A thin sliding hatch closes the opening in a drone's landing deck. When a foot comes down on the hatch, something has to stop it from bending too far. That is your part.

It sits on a raised steel rim around the opening; take the opening's centre and the rim's top as datum.
- The opening is 224 x 320 mm and must stay free, because parcels rise through it.
- The rim is 20 mm wide all round, made of welded tube.
- A seal strip needs the rim's outer part, from 12 mm outside the opening.
- The hatch's underside slides past 3.5 mm above the rim and must not rub in normal use.

A hard landing puts 600 N on one foot. Rain reaches the part. 60 a year.

The hatch needs a hard edge just below it, all the way round. A flat frame laser cut from 2.5 mm mild steel leaves about 1 mm under the hatch: enough to slide without rubbing, little enough that the hatch soon rests on it when a foot presses down.

The frame's inside matches the opening, 224 x 320 mm, so no edge stands in a parcel's way. Its sides are 10 mm wide, which ends it 2 mm short of the seal strip. If 600 N lands on only 50 mm of one side, the pressure is 600 / (50 x 10) = 1.2 MPa.

Cut in one piece, the ring is flat and level across the corners, where the tubes below it meet in welds. It is of the same steel as the rim, so it is welded on and coated together with it.

CAD program (OpenSCAD, mm):

```openscad
// Kerb. Bears the hatch when a foot stands on it.

$fn = 96;

HATCH_WAY = [224, 320];
KERB = [10, 2.5];  // width, thickness
OUTER_R = 5;
WINDOW_R = 3;
eps = 0.01;

module rounded_rectangle(size, r) {
    offset(r = r)
        square([size[0] - 2 * r, size[1] - 2 * r], center = true);
}

// A flat frame around an opening.
module border(inside, width, t) {
    difference() {
        linear_extrude(height = t)
            rounded_rectangle([inside[0] + 2 * width, inside[1] + 2 * width], OUTER_R);
        translate([0, 0, -eps])
            linear_extrude(height = t + 2 * eps)
                rounded_rectangle(inside, WINDOW_R);
    }
}

border(HATCH_WAY, KERB[0], KERB[1]);
```
